- Drives the nodding of a robot's screen head through 35°, back and forth all day at up to 15 rpm.
- Datum: the gearmotor's front face.
- Motor shaft: 8 mm, 20 long, with a flat 0.5 mm deep over its last 17 mm. A 3 mm plate covers the motor's face.
- Mating wheel: aluminium 7075, module 1, 60 teeth, 20° pressure angle, lying from 11 to 19 mm; centre distance 40 mm.
- Peak torque on this part: 1.7 N·m.
- It is slid on last, with motor and wheel already in place, and must come off again for service.
- Indoors, lightly greased. 1,000 a year.

A 40 mm centre distance with a 60-tooth wheel leaves 20 teeth. The peak torque puts 1.7 / 0.01 = 170 N on a tooth. Over the wheel's 8 mm that is 170 / (8 × 0.32) = 66 MPa at the root, so strength is no issue.

Wear is, as the head's 35° turn this part by only 3 × 35 = 105°, so the same seven or eight of its teeth take every nod. I therefore choose C45, hobbed and then induction-hardened, and blackened against rust.

The part is 16 mm long and starts 1 mm off the plate. Its teeth are 9.5 mm long and overlap the wheel on both sides, so small errors along the shaft don't matter.

The hub is 16 mm across, under the 17.5 mm root circle, which lets the hob run out freely. An M3 set screw in it bears on the shaft's flat, and loosening it frees the pinion.

The model, in FreeCAD:

```python
"""Tilt pinion. z = 0 is the hub's end, 4 mm out from the motor's front face, and z points away from the motor."""

import math
import FreeCAD as App
import Part
from FreeCAD import Vector

MODULE = 1
TILT_TEETH = (20, 60)


def sin(degrees):
    return math.sin(math.radians(degrees))


def cos(degrees):
    return math.cos(math.radians(degrees))


def polar(r, angle):
    return Vector(r * cos(angle), r * sin(angle), 0)


BACKLASH = 0.1


def teeth(count):
    """The outline of an involute spur gear of 20 degrees, with a tooth on +x."""
    pitch, involute = MODULE * count / 2, lambda a: math.degrees(math.tan(a) - a)
    base, root, tip = pitch * cos(20), pitch - 1.25 * MODULE, pitch + MODULE
    half = lambda r: math.degrees((math.pi * MODULE - 2 * BACKLASH) / 4 / pitch) + involute(math.radians(20)) - involute(math.acos(min(base / r, 1)))
    start = max(base, root)
    radii = [start + (tip - start) * (k / 4) ** 1.5 for k in range(5)]
    edges = []
    for k in range(count):
        at = lambda r, turn: polar(r, 360 * k / count + turn)
        flanks = []
        for side in (-1, 1):
            curve = Part.BSplineCurve()
            curve.interpolate([at(r, side * half(r)) for r in radii])
            flank = [curve.toShape()]
            if root < base:
                flank = [Part.LineSegment(at(root, side * half(root)), at(base, side * half(base))).toShape()] + flank
            flanks.append(flank)
        edges += flanks[0]
        edges.append(Part.Arc(at(tip, -half(tip)), at(tip, 0), at(tip, half(tip))).toShape())
        edges += flanks[1][::-1]
        edges.append(Part.Arc(at(root, half(root)), at(root, 180 / count), at(root, 360 / count - half(root))).toShape())
    return Part.Face(Part.Wire(edges))


PINION_HUB, PINION_L, MOTOR_SHAFT = (16, 6.5), 16, 8

hub = Part.makeCylinder(PINION_HUB[0] / 2, PINION_HUB[1])
gear = teeth(TILT_TEETH[0]).extrude(Vector(0, 0, PINION_L - PINION_HUB[1]))
gear.translate(Vector(0, 0, PINION_HUB[1]))
part = hub.fuse(gear).removeSplitter()
part = part.cut(Part.makeCylinder(MOTOR_SHAFT / 2, PINION_L + 1, Vector(0, 0, -0.5)))
part = part.cut(Part.makeCylinder(3 / 2, PINION_HUB[0], Vector(0, 0, PINION_HUB[1] / 2), Vector(1, 0, 0)))

result = part
Part.show(result)
```
